Every helium hose in a pair needs a serial number that stays legible, and stays on, for the life of the line.

- The hose is covered in stainless wire braid, 21.2 mm over its crests.
- Datum: the rear face of the collar at the hose end. The hose is straight for 15 mm behind it and bends beyond that, so the marker must stay within this length.
- It can be slid on from the cut hose end before the collar is fitted. Welding of the hose end follows.
- It must not turn or creep along the braid, nor cut its wires.
- Handling, wiping with solvent, 10 to 50 °C.
- One a hose, 3,000 a year.

A label that survives solvent and nearby welding should be metal, and the braid is a poor surface for glue. I use a closed ring of 304 strip, cut, rolled and laser welded at the seam, then crimped on.

It is made with a 21.5 mm bore, which slides over the 21.2 mm braid. Crimping closes it to 20.9 mm, so it presses 0.15 mm a side into the crests and holds by that grip alone.

The strip is 13 mm wide and sits against the collar, within the 15 mm straight length, so the bending hose does not work against its edge. At 0.5 mm thick, it rolls and crimps easily. Square edges would bite into the wires as the ring closes, so the strip's long edges are deburred and rounded to 0.15 mm before it is rolled. That is as deep as the ring presses in, so the wires meet only the round. Its outside is 21.9 mm in diameter, which gives about 69 mm of length round the ring for the number. The number is laser engraved in the flat strip before rolling, about 0.05 mm deep and clear of the seam, as ink may not outlast the solvent. Each ring has its own number, so the model leaves it out.

The part in FreeCAD (millimetres):

```python
"""Identity band. A closed ring: rolled strip with a laser-welded seam.

Drawn as crimped, without the number that is laser engraved in the flat strip. The hose's axis is z, and +z points to the cut hose end; the collar's rear face is at z = -57.3.
"""

import FreeCAD as App
import Part
from FreeCAD import Vector

CORE_WALL = 0.2
HOSE_END = -47.5
COLLAR_L = 10
GRIP_D = 20.9
TAG_W, TAG_T = 13, 0.5  # identity band
BREAK = 0.15  # rounds the strip's long edges, which press into the braid
WELD_Z = HOSE_END + CORE_WALL
TAG_Z = WELD_Z - COLLAR_L - TAG_W
wider = 0
bore = GRIP_D + wider
thick = TAG_T
z = TAG_Z
width = TAG_W

base = Vector(0, 0, z)
outer = Part.makeCylinder(bore / 2 + thick, width, base)
inner = Part.makeCylinder(bore / 2, width, base)
wrap = outer.cut(inner)
wrap = wrap.makeFillet(BREAK, [edge for edge in wrap.Edges if isinstance(edge.Curve, Part.Circle)])

result = wrap
Part.show(result)
```
